A 3.96 mm steel shaft with an overhung wheel runs in this bearing at up to 282 rpm, and no other bearing supports it. Taking the gearbox's mounting face as zero and forwards as positive, the zinc casting has a 7 mm H7 hole from 0 back to −7 mm, opening there into a 9.3 mm recess 1.2 mm deep; a gear on the shaft turns at −8.6 mm and a shaft clip at +2.6 mm, and both push on the bearing's ends but must not touch the casting. The wheel puts 25 N on the shaft at +25.5 mm, and at stall the gear's teeth add 69 N at −10.8 mm; ahead of the face the bracket leaves an 8 mm hole, greasing is once for life, and the yearly need is 6,000.

The overhang makes length matter most. The bush fills the space between gear and clip: 11 mm, from −8.5 to +2.5 mm. Its edge then sees 25 / (4 × 11) + 6 × 25 × 28.5 / (4 × 11²) = 9.4 MPa. At stall the teeth add at most 69 / 44 + 6 × 69 × 7.8 / 484 = 8.2. Greased phosphor bronze bears 25.

A 9 mm flange, 1.5 mm thick, sits in the recess and stands 0.3 mm proud, so the gear rubs on bronze. The flange also stops a pull on the wheel. Against a push only the press fit holds, so the seat is 7.03 mm js7, which is 0.008 to 0.038 mm tight.

The 4 mm bore widens to 4.6 mm over the middle 2 mm. This pocket stores grease where the tilting shaft presses least. Seat and bore are turned in one chucking, so they are concentric.

The part in CadQuery (millimetres):

```python
"""Output bush. z = 0 is the flange's face towards the gear, 8.5 mm behind the gearbox's mounting face; z points forwards."""

import cadquery as cq

SEAM = 0.2
BOSS_D = 7
BUSH_D = BOSS_D + 0.03
BUSH_L = 11
BUSH_FLANGE_D = 9
BUSH_FLANGE_T = 1.5
GREASE_D, GREASE_L = 4.6, 2  # a pocket of grease in the middle of the bush, where it bears no load
LEAD_IN = 0.3
SHAFT_BORE = 4


bush = (
    cq.Workplane("XY")
    .circle(BUSH_FLANGE_D / 2)
    .extrude(BUSH_FLANGE_T)
    .faces(">Z")
    .workplane()
    .circle(BUSH_D / 2)
    .extrude(BUSH_L - BUSH_FLANGE_T)
    .faces(">Z")
    .edges()
    .chamfer(LEAD_IN)
    .faces("<Z")
    .workplane()
    .cskHole(SHAFT_BORE, SHAFT_BORE + 2 * SEAM, 90)
)
grease = cq.Workplane("XY", origin=(0, 0, BUSH_L / 2)).cylinder(GREASE_L, GREASE_D / 2)

result = bush.cut(grease)
```
